A mid-size robot joint needs a plate that closes the motor and carries what sits behind it. z = 0 is the end face of the motor casing, positive toward the brake.

- Casing: bore Ø105, outside Ø116. Countersunk M4 × 12 screws come in radially at z = −6, at 30, 150 and 280°.
- Rear shaft bearing: 35 × 55 × 10, front at z = −12, pushed forward by a wave spring of 400 N at 2 mm height.
- Brake: Ø96 × 22, mounting face at z = 2, three M4 × 30 on 43 mm radius at 60, 180 and 300°. It holds 5 N·m.
- Electronics cover: a skirt of Ø108 bore over the brake, with three radial M3 screws at z = 8, at 0, 120 and 250°.
- The motor lead passes at 225°, about 46 mm from the axis, with its 8 × 18.7 mm plug already on.

Dry inside. Two per robot, 1,000 a year.

One turned piece centres bearing, brake and cover, where separate rings would add up their errors. It is 6061 from hollow bar. The spigot and the bearing seat open to the same side and are cut in one chucking, so the shaft runs true to the stator.

The seat is 12 mm deep: 10 for the bearing and 2 for the spring. The spring bears on a lip 3 mm wide and 2 mm thick, where 400 N gives about 1.2 MPa in shear.

Behind a 2 mm flange stands a rim 12 mm high. Its inside centres the brake and its outside the cover. The rim is 6 mm thick and takes the M3 threads.

The brake's M4 threads go right through the 14 mm body. For the plug a slot of 23.5 × 9.5 mm is milled through. It cuts into the rim but leaves at least 3.6 mm of it. The uneven screw angles let plate and cover go on one way only.

The model, in build123d:

```python
"""Brake plate 32. Drawn where it stands in the joint: the end face of the motor casing, z = 0 in the brief, is z = 114 here."""

import math
from types import SimpleNamespace as Sizes
from build123d import *

JOINT_GAP = 1                    # between two links that turn on each other
LEAD_IN = 0.5
SLIP = 0.06                      # off the diameter of a spigot
CLOSE = 0.02                     # off the diameter of a spigot that centres a gear or an encoder
SINK = 0.4                       # countersunk heads lie this far under a round face
PLATE_ANGLES, SKIRT_ANGLES = (30, 150, 280), (0, 120, 250)  # uneven, so that brake plate and drive casing go on one way only
BRAKE_ANGLES = (60, 180, 300)
MOTOR_LEAD = 225
LANE = 6  # bus cable and air tube lie this far either side of an axis
PLATE_RIM = 12
SKIRT_SCREW = (3, 8)
HUB_Z = 7
HUB_T = 6
FLOOR_Z = 16
FLOOR_T = 5
LAND_H = 2
BOARD_RISE = FLOOR_Z + FLOOR_T + LAND_H
LARGE_BOARD = Sizes(kind="large", d=114, hole=35, spacer_r=42, lead_r=46, plug_r=48, plug=(10, 22, 12), small_plug=(6, 9, 9), pin_d=2.7, pin_pitch=7, lead_d=6, amps=50,
                    motor_ring=(68, 1, 5), output_ring=(50, HUB_Z + HUB_T, 2), ring_bore=36, head=4.2, window=6.35, notch=9.525, plug_way=14,
                    brake=(96, 22), skirt=(108, 116), land_d=6.5, gap_pad=(48, 14), gap_pad_y=-32,
                    bearing=("6706", 30, 37, 4), hub_d=44, shoulder_d=32, nose_d=28, bore=22, bush_d=33, air_y=-LANE)
SMALL_BOARD = Sizes(kind="small", d=75, hole=19, spacer_r=28, lead_r=28.5, plug_r=30.5, plug=(7, 14, 9), small_plug=(5, 7, 7), pin_d=1.6, pin_pitch=4.6, lead_d=4, amps=12,
                    motor_ring=(41, 1, 5), output_ring=(33, HUB_Z + HUB_T, 2), ring_bore=21, head=3.2, window=4.763, notch=6.35, plug_way=10,
                    brake=(58, 14), skirt=(70, 76), land_d=6, gap_pad=(30, 9), gap_pad_y=-21.5,
                    bearing=("6703", 17, 23, 4), hub_d=29, shoulder_d=18.5, nose_d=16, bore=14, bush_d=20, air_y=-3.7, tool_plug=(5, 11, 7), tool_r=32.5)
SIZE_40 = Sizes(
    size=40, ratio=160, d=182, neck_d=179, bulge=34, wall=6, heel=100, heel_r=8, mouth=109, cap_r=17, cap_wall=3,
    branch=106, branch_d=166, blend=6, socket_d=146, socket_depth=17,
    # all that follows is inside
    gear_d=170, gear_pcd=158, gear_screws=12, gear_screw=(6, 60), output_d=140, output_pcd=122, output_screw=(8, 25), output_turn=22.5, spline_d=103,
    link_screw=(6, 20), link_screws=16, link_dowel=(8, 14, 65, 45), dowel_turn=180, casing_dowel=(4, 10), cord=(1.5, 1.15, 2.1), rings=(145, 106),
    output_z=4, gear_z=11, hat_z=45, casing_z=49, ledge_z=57, ledge_top=81, ledge_d=146, pocket_d=96, pocket_z=-14,
    casing_d=142, casing_end=127, hub_d=80, hub_z=33, stator=(130, 81, 66, 40), winding=7, rotor_d=79.6,
    bearing=("6909", 45, 68, 12), seal=(62, 8), output_seal=(38, 50, 7), shoulder_d=52, seat_d=40, flat=0.8, groove=(37.5, 1.85), clip=(1.75, 48), shaft_bore=34, shaft_z=1, cam=(11, 16),
    plate_z=115, plate_screw=(4, 16), brake_z=131, disc_d=74, brake_r=43, brake_screw=(4, 30),
    tube=(32, 28), board=LARGE_BOARD, cable_d=8, motor="5.4 N m 1.8 kW", holding=8, spring=(0.8, 6, 550),
    grams=dict(ring=1800, flexspline=380, spline=2150, cam=770, stator=2250, rotor=640, brake=720, disc=120, bearing=130))
SIZE_32 = Sizes(
    size=32, ratio=120, d=152, neck_d=150, bulge=50, wall=5, heel=87, heel_r=8, mouth=97, cap_r=17, cap_wall=3,
    branch=90, branch_d=144, blend=5, socket_d=122, socket_depth=15,
    # all that follows is inside
    gear_d=142, gear_pcd=132, gear_screws=12, gear_screw=(5, 45), output_d=115, output_pcd=100, output_screw=(6, 25), output_turn=22.5, spline_d=82,
    link_screw=(5, 20), link_screws=16, link_dowel=(6, 12, 55, 45), dowel_turn=270, casing_dowel=(4, 10), cord=(1.5, 1.15, 2.1), rings=(120, 86),
    output_z=4, gear_z=10, hat_z=34, casing_z=37, ledge_z=44, ledge_top=64, ledge_d=121, pocket_d=76, pocket_z=-13,
    casing_d=116, casing_end=114, hub_d=65, hub_z=25, stator=(105, 65, 53, 40), winding=6, rotor_d=63.8,
    bearing=("6907", 35, 55, 10), seal=(47, 7), output_seal=(30, 40, 7), shoulder_d=41, seat_d=32, flat=0.8, groove=(30.3, 1.6), clip=(1.5, 39), shaft_bore=27, shaft_z=1, cam=(10, 13),
    plate_z=102, plate_screw=(4, 12), brake_z=116, disc_d=70, brake_r=43, brake_screw=(4, 30),
    tube=(25, 22), board=LARGE_BOARD, cable_d=8, motor="3 N m 1.1 kW", holding=5, spring=(0.8, 5, 400),
    grams=dict(ring=1000, flexspline=220, spline=1200, cam=420, stator=1450, rotor=410, brake=600, disc=90, bearing=75))
SIZE_20 = Sizes(
    size=20, ratio=160, d=104, neck_d=101, bulge=15, wall=4.5, heel=62, heel_r=6, mouth=68, cap_r=11, cap_wall=2.5,
    branch=62, branch_d=96, blend=4, socket_d=78, socket_depth=12,
    # all that follows is inside
    gear_d=90, gear_pcd=84, gear_screws=12, gear_screw=(3, 35), output_d=70, output_pcd=62, output_screw=(4, 20), output_turn=0, spline_d=52,
    link_screw=(4, 16), link_screws=8, link_dowel=(4, 10, 35, 33.75), dowel_turn=90, casing_dowel=(3, 8), cord=(1, 0.78, 1.4), rings=(75, 54),
    output_z=3, gear_z=7, hat_z=25, casing_z=28, ledge_z=33, ledge_top=50, ledge_d=77, pocket_d=46, pocket_z=-10,
    casing_d=76, casing_end=74, hub_d=43, hub_z=20, stator=(70, 42, 40, 18), winding=5, rotor_d=41,
    bearing=("6805", 25, 37, 7), seal=(32, 4), output_seal=(20, 28, 4), shoulder_d=28.5, seat_d=22, flat=0.6, groove=(21, 1.3), clip=(1.2, 27), shaft_bore=18, shaft_z=2, cam=(9, 9),
    plate_z=65, plate_screw=(3, 8), brake_z=76, disc_d=42, brake_r=25, brake_screw=(3, 20),
    tube=(16, 14), board=SMALL_BOARD, cable_d=5, motor="0.65 N m 330 W", holding=1, spring=(0.5, 4, 160),
    grams=dict(ring=340, flexspline=75, spline=290, cam=105, stator=340, rotor=75, brake=160, disc=25, bearing=22))
PILOT = 2
SPRING_GAP = 2
for j in (SIZE_40, SIZE_32, SIZE_20):
    j.flange_z, j.flange_top = -JOINT_GAP - j.socket_depth, j.output_z + PILOT
    j.land_end = j.flange_top + 0.5  # of the output seal's land on the motor shaft
    j.lead_d, j.brake = j.board.lead_d, j.board.brake
    j.bearing_z = j.ledge_z - j.bearing[3]
    j.plate_screw_z = (j.plate_z + j.casing_end) / 2
    j.brake_back = j.brake_z + j.brake[1]
    j.disc = (j.brake_z + 2, j.brake[1] / 2)
    j.shaft_end = j.brake_back + j.board.motor_ring[1] + j.board.motor_ring[2]
    j.board_z = j.brake_back + BOARD_RISE
    j.tube_end, j.tube_seat = j.brake_back + HUB_Z + HUB_T, j.tube[0] - 0.5  # both ends of the cable tube are turned to this
    j.link_bore = 2 * (j.link_dowel[2] - j.link_dowel[0])  # of the rings that hold the link dowels
    j.way_r = (j.casing_d + j.d - 2 * j.wall) / 4  # middle of the cable way between casing and housing
PITCH = {3: 0.5, 4: 0.7, 5: 0.8, 6: 1, 8: 1.25, 10: 1.5, 12: 1.75, 20: 2.5}
TAP_DRILL = {3: 2.5, 4: 3.3, 5: 4.2, 6: 5, 8: 6.8, 10: 8.5, 12: 10.2, 20: 17.5}


def polar(r, angle):
    return r * math.cos(math.radians(angle)), r * math.sin(math.radians(angle))


def radial(d, z, angles):
    """Places round a cylinder, their z pointing outward."""
    return [Rot(0, 0, a) * Pos(d / 2, 0, z) * Rot(0, 90, 0) for a in angles]


def outline(points, plane=Plane.XZ):
    """The face inside points (u, v) or (u, v, corner)."""
    spots, runs = [Vector(p[0], p[1]) for p in points], []
    for k, point in enumerate(points):
        here, corner = spots[k], point[2] if len(point) > 2 else 0
        back, on = (spots[k - 1] - here).normalized(), (spots[(k + 1) % len(spots)] - here).normalized()
        half = math.radians(back.get_angle(on)) / 2
        reach = corner if corner >= 0 else -corner / math.tan(half)
        crest = here + (back + on).normalized() * -corner * (1 / math.sin(half) - 1) if corner < 0 else None
        runs.append((here + back * reach, crest, here + on * reach))
    edges = []
    for (start, crest, end), (following, _, _) in zip(runs, runs[1:] + runs[:1]):
        if (end - start).length > 1e-6:
            edges.append(Edge.make_line(start, end) if crest is None else Edge.make_three_point_arc(start, crest, end))
        if (following - end).length > 1e-6:
            edges.append(Edge.make_line(end, following))
    return plane * Face(Wire(edges))


class Turned(BasePartObject):
    """An outline (r, z) revolved about z."""

    def __init__(self, points, mode=Mode.ADD):
        super().__init__(Solid.revolve(outline(points), 360, Axis.Z), mode=mode)


class Tapped(Turned):
    """A blind thread down from z = 0, drilled three pitches deeper."""

    def __init__(self, d, depth):
        core, floor = TAP_DRILL[d] / 2, depth + 3 * PITCH[d]
        super().__init__([(0, 0), (d / 2, 0), (d / 2, -depth), (core, -depth), (core, -floor), (0, -floor - 0.6 * core)], Mode.SUBTRACT)


class Through(Turned):
    """A hole through one wall, down from z = 0."""

    def __init__(self, d, depth):
        super().__init__([(0, 1), (d / 2, 1), (d / 2, -depth), (0, -depth)], Mode.SUBTRACT)


def both(half):
    return -half, half


def thread_depth(screw, grip):
    return math.ceil(screw[1] - grip + 2 * PITCH[screw[0]])


def plate_outline(j):
    """Its rim centres the brake inside and the drive casing outside."""
    spigot, seat, floor = (j.stator[0] - SLIP) / 2, j.bearing[2] / 2, j.plate_z + j.bearing[3] + SPRING_GAP
    outer, inner, top = (j.board.skirt[0] - CLOSE) / 2, (j.brake[0] + SLIP) / 2, j.brake_z + PLATE_RIM
    return [(seat, j.plate_z, LEAD_IN), (spigot, j.plate_z, LEAD_IN), (spigot, j.casing_end), (j.casing_d / 2, j.casing_end, 0.3), (j.casing_d / 2, j.brake_z, LEAD_IN),
            (outer, j.brake_z), (outer, top, LEAD_IN), (inner, top, LEAD_IN), (inner, j.brake_z), (seat - 3, j.brake_z, LEAD_IN), (seat - 3, floor), (seat, floor)]


def across_radius(r, angle, length):
    """The two ends of a slot that lies across the radius."""
    return [tuple(Vector(polar(r, angle)) + polar(half, angle + 90))[:2] for half in both(length / 2)]


def plug_way(b):
    """The motor lead passes the brake plate here, with its plug on."""
    return across_radius(b.lead_r - 1, MOTOR_LEAD, b.plug_way)


class Slot(BaseSketchObject):
    def __init__(self, ends, width):
        start, end = (Vector(p) for p in ends)
        super().__init__(SlotCenterPoint((start + end) / 2, end, width, mode=Mode.PRIVATE), align=None)


def plate_thread(j):
    return thread_depth(j.plate_screw, (j.casing_d - j.stator[0]) / 2 - SINK)


def rim_screw_places(j):
    return radial(j.board.skirt[0], j.brake_z + PLATE_RIM / 2, SKIRT_ANGLES)


j = SIZE_32

with BuildPart() as part:
    Turned(plate_outline(j))
    with Locations([(*polar(j.brake_r, a), j.brake_z) for a in BRAKE_ANGLES]):
        Through(j.brake_screw[0], j.brake_z - j.plate_z)
    with BuildSketch(Plane.XY.offset(j.plate_z)):
        Slot(plug_way(j.board), j.board.notch)
    extrude(amount=j.brake_z + PLATE_RIM - j.plate_z, mode=Mode.SUBTRACT)
    with Locations(rim_screw_places(j)):
        Through(SKIRT_SCREW[0], (j.board.skirt[0] - j.brake[0]) / 2 + 1)
    with Locations(radial(j.stator[0] - SLIP, j.plate_screw_z, PLATE_ANGLES)):
        Tapped(j.plate_screw[0], plate_thread(j))

result = part.part
```
